Small servo motor for a robot's wrist, 0.32 N m at up to 7500 rpm. This part holds its stator, rear bearing and brake in line. Depths are from its open front end, backward.

- Front shield: a 50 mm spigot, 2 mm long; four M3 screws on a 56 mm circle, reaching 6 mm in.
- Stator: 50 mm across, bonded, from 7 to 17. Its end windings, 46 mm across, reach to 20.
- Rear bearing: 8 x 14 x 4, from 21 to 25. Its outer ring must slide under a wave washer, 0.8 high, but not creep round.
- Brake: 32 mm across, seated at 27, with a 13.99 mm spigot 1.2 high and three M2 screws on a 26.5 mm circle.
- Stator lead: 3.5 mm thick, leaves backward 21 mm from the axis, beside the brake.
- It must pass a 66 mm opening, and lead heat forward.
- 300 a year.

Heat and weight both point to aluminium. I turn the frame from 6061 bar, since every seat is round and has to run true to the others.

From the front, a 50.05 mm bore takes the shield's spigot and the stator, with a thin film of adhesive, up to a shoulder at 17. Behind it a 48 mm relief clears the windings. One bore of 14.01 mm then serves bearing, wave washer and brake spigot, so brake and shaft share a centre. In it a groove 0.85 mm deep holds a 1 mm O-ring, which grips the outer ring against creep and still lets it slide.

The front collar is 62 mm across and 13 long, for M3 threads 9 mm deep; behind them the body drops to 55. The brake stands on a 32 mm boss, 2 mm high, with three M2 threads right through. A 4 mm hole beside the boss lets the lead out.

The part in build123d (millimetres):

```python
"""Bend motor frame. z points forward, and z = 0 is the front of the shield's 4 mm flange: the frame's open front end lies at z = -4, and a depth d at z = -4 - d."""

import math
from types import SimpleNamespace as Sizes
from build123d import *

PITCH = {2: 0.4, 3: 0.5, 4: 0.7, 5: 0.8, 6: 1, 8: 1.25, 10: 1.5, 16: 1.5, 20: 1.5, 9.73: 0.907}  # M16 and M20 fine; 9.73 is G1/8


def bolts(m, count, pcd, start=0):
    """A bolt circle: thread or pin size, count, diameter and first angle."""
    turns = [math.radians(start + 360 * k / count) for k in range(count)]
    return Sizes(m=m, count=count, pcd=pcd, start=start, at=[(pcd / 2 * math.cos(t), pcd / 2 * math.sin(t)) for t in turns])


UNIT1 = Sizes(name="strain wave reducer, hollow unit 32, 80 to 1, 118 N m, bore 36", ratio=80, grams=(3060, 900, 400), od=147, flange=11, body=115, depth=32.5, out_z=25, out_d=97,
              race=2, shaft=44, bore=36, in_d=54, in_z=-39.5, screw=25, tapped=8, fixing=bolts(5, 12, 132, 15), output=bolts(5, 12, 72), input=bolts(4, 6, 45))
UNIT4 = Sizes(name="strain wave reducer, hollow unit 17, 80 to 1, 22 N m, bore 19", ratio=80, grams=(680, 200, 120), od=84, flange=7, body=64, depth=28.5, out_z=20, out_d=54,
              race=2, shaft=24, bore=19, in_d=32, in_z=-35.5, screw=16, tapped=5, fixing=bolts(3, 12, 74), output=bolts(3, 12, 40), input=bolts(3, 6, 25.5))
UNIT6 = Sizes(name="strain wave reducer, flat unit 17, 50 to 1, 11 N m", ratio=50, grams=(120, 170, 60), od=68, flange=8, body=51, depth=5.5, out_z=11.5, out_d=54,
              race=2, shaft=21, bore=0, in_d=21, in_z=-8.5, screw=16, tapped=6, fixing=bolts(3, 8, 61, 22.5), output=bolts(3, 6, 47.5), input=bolts(3, 3, 15))
WAVE_WASHERS = {od: Sizes(od=od - 0.4, bore=bore, t=t, high=high, free=free, newtons=newtons) for od, bore, t, high, free, newtons in
                [(14, 11, 0.2, 0.8, 1.2, 15), (19, 15.3, 0.25, 1, 1.9, 25), (22, 17.8, 0.3, 1.2, 2.1, 30), (32, 26.4, 0.4, 1.6, 3, 50), (47, 39.2, 0.6, 2.2, 3.9, 90)]}
TAIL_PLAY = 0.01
CREEP_GROOVE = (1.3, 0.85)
ENCODER_FIXING = bolts(2, 2, 24)
BRAKE_SPIGOT = 1.2
STATOR_100 = Sizes(name="frameless servo motor 100 x 15, bore 62, 2.4 N m, 6000 rpm at most, 200 V 750 W", od=100, stack=15, turn=5.5, gap=76, bore=62, grams=(470, 190))
STATOR_60L = Sizes(name="frameless servo motor 60 x 52, bore 25, 2.4 N m, 6000 rpm at most, 200 V 750 W", od=60, stack=52, turn=4.5, gap=37, bore=25, grams=(650, 212))
STATOR_60 = Sizes(name="frameless servo motor 60 x 10, bore 33, 0.5 N m up to 7500 rpm, 200 V 390 W", od=60, stack=10, turn=4.5, gap=43, bore=33, grams=(138, 54))
STATOR_50 = Sizes(name="frameless servo motor 50 x 10, bore 26, 0.32 N m up to 7500 rpm, 200 V 250 W", od=50, stack=10, turn=3, gap=35, bore=26, grams=(92, 38))
BRAKE_90 = Sizes(name="spring-applied hollow brake 3 N m, 24 V 12 W, 90 x 22", od=90, length=22, shaft=35, fixing=bolts(4, 3, 80, 270), sunk=4.5, stalk=0, screw=25, grams=(640, 50),
                 reader=bolts(3, 2, 60, 45), reader_screw=20, cavity=46)
BRAKE_62 = Sizes(name="spring-applied servo holding brake 3.2 N m, 24 V 11 W, 62 x 30", od=62, length=30, shaft=10, fixing=bolts(3, 3, 50, 90), sunk=4.5, stalk=0, screw=30, grams=(520, 28),
                 reader=ENCODER_FIXING, reader_screw=12, cavity=19)
BRAKE_48 = Sizes(name="spring-applied hollow brake 0.6 N m, 24 V 6 W, 48 x 16", od=48, length=16, shaft=20, fixing=bolts(3, 3, 41, 270), sunk=3.5, stalk=13, screw=20, grams=(130, 12),
                 reader=bolts(2, 2, 39, 45), reader_screw=16, cavity=31)
BRAKE_32 = Sizes(name="spring-applied brake 0.32 N m, 24 V 5 W, 32 x 18", od=32, length=18, shaft=8, fixing=bolts(2, 3, 26.5, 90), sunk=2.3, stalk=0, screw=20, grams=(80, 6),
                 reader=ENCODER_FIXING, reader_screw=12, cavity=19)
MOTOR1 = Sizes(core=STATOR_100, brake=BRAKE_90, unit=UNIT1, top=-44, hub=-60, sunk=0, screw=25, floor=-67, tail=(35, 47, 7), shoulder=37, tube=(29, 25), bore=31, collar=121, flange=4)
MOTOR4 = Sizes(core=STATOR_60, brake=BRAKE_48, unit=UNIT4, top=-39, hub=-55, sunk=3.5, screw=20, floor=-56, tail=(20, 32, 7), shoulder=23, tube=(16, 13.5), bore=17, collar=68, flange=3)
MOTOR6 = Sizes(core=STATOR_50, brake=BRAKE_32, unit=UNIT6, top=-9.5, hub=-16.5, sunk=0, screw=12, floor=-23.5, tail=(8, 14, 4), shoulder=9.4, bore=0, collar=55, flange=2.5)
ARM_MOTOR = Sizes(core=STATOR_60L, brake=BRAKE_62, top=-14, floor=-73, tail=(10, 22, 6), front=(12, 28, 8), bore=0, collar=72, waist=67, shield=5, boss=34, tip=39.5, flat=22.5, key=4, screw=16,
                  fixing=bolts(3, 4, 66, 20), plate=(76, 72, 5), apron=4, slots=(32, 27), m=4, slot_screw=14)
BEND_MOTOR = Sizes(core=STATOR_50, brake=BRAKE_32, top=-11, floor=-25, tail=(8, 14, 4), front=(8, 19, 6), bore=0, collar=62, waist=55, shield=4, boss=24, tip=23, flat=5, key=0, screw=12,
                   fixing=bolts(3, 4, 56), plate=(64, 64, 2), apron=0, slots=(26.5, 26.5), m=3, slot_screw=8)
for m in (MOTOR1, MOTOR4, MOTOR6, ARM_MOTOR, BEND_MOTOR):
    m.bottom, m.tail_z, m.lead_r = m.top - m.core.stack, m.floor - m.tail[2], m.core.od / 2 - 4
    m.back = m.tail_z - WAVE_WASHERS[m.tail[1]].high - BRAKE_SPIGOT
    m.brake_back = m.back - m.brake.length
LEAD_HOLE = 4


def profile(points, plane=Plane.XZ):
    """A closed polygon on the plane, for revolving or extruding."""
    return plane * Face(Wire.make_polygon(points))


def turned(z0, outside, inside=(), edge=0.4):
    """The half section of a round piece that starts at z0; each step is (diameter, the z at which it ends). Outer corners are chamfered."""
    def stairs(steps):
        return [p for (d, z), before in zip(steps, [z0] + [z for _, z in steps]) for p in (Vector(d / 2, before), Vector(d / 2, z))]
    points, out = stairs(outside) + stairs(inside or [(0, outside[-1][1])])[::-1], []
    for k, p in enumerate(points):
        a, b = points[k - 1] - p, points[(k + 1) % len(points)] - p
        size = min(edge, 0.4 * a.length, 0.4 * b.length)
        out += [p + a.normalized() * size, p + b.normalized() * size] if p.X and size > 0.15 and a.cross(b).Z < 0 else [p]
    return profile(out)


def up(z):
    return Pos(0, 0, z)


def spots(points, place, flip=False):
    """The points as places on a face; flipped, they look the other way."""
    return [place * Pos(*p) * Rot(180 * flip, 0, 0) for p in points]


def bore(d, depth, *places):
    """Cuts a flat-bottomed hole down from each place of the part being built."""
    add([place * Solid.make_cylinder(d / 2, depth, Plane.XY.offset(-depth)) for place in places], mode=Mode.SUBTRACT)


def tap(m, depth, *places):
    """A blind thread, with its core hole three pitches deeper."""
    bore(m, depth, *places)
    bore(m - PITCH[m], depth + 3 * PITCH[m], *places)


def skim(d, place, inner=0, height=12):
    """Faces a round or ring-shaped seat down to the place."""
    tool = Solid.make_cylinder(d / 2, height)
    add(place * (tool - Solid.make_cylinder(inner / 2, height) if inner else tool), mode=Mode.SUBTRACT)


def inner_groove(d, z, width):
    """Cuts a groove in a bore, from z upward."""
    skim(d, up(z), height=width)


def creep_groove(size, z):
    """Diameter, lower flank and width of the O-ring's groove round a tail bearing that stands on z."""
    (_, od, length), (width, depth) = size, CREEP_GROOVE
    return od + 2 * depth, z + (length - width) / 2, width


def stator_bores(m):
    """The steps inside a motor frame: one bore for the brake's spigot and the tail bearing, and room for the end windings under the stator's shoulder."""
    return [(m.tail[1] + TAIL_PLAY, m.floor), (m.core.od - 2, m.bottom)]


def brake_boss(m):
    """A small brake stands on a boss, beside the stator's lead."""
    return [(m.brake.od, m.tail_z)] if m.brake.od < 2 * m.lead_r - LEAD_HOLE else []


def tail_holes(m):
    inner_groove(*creep_groove(m.tail, m.tail_z))
    bore(m.brake.fixing.m, m.floor - m.back, *spots(m.brake.fixing.at, up(m.floor)))
    bore(LEAD_HOLE, m.floor - m.back, Pos(m.lead_r, 0, m.floor))


m = BEND_MOTOR

with BuildPart() as frame:
    revolve(turned(m.back, brake_boss(m) + [(m.waist, -m.shield - 13), (m.collar, -m.shield)], stator_bores(m) + [(m.core.od + 0.05, -m.shield)]), Axis.Z)
    tap(m.fixing.m, 9, *spots(m.fixing.at, up(-m.shield)))
    tail_holes(m)

result = frame.part
```
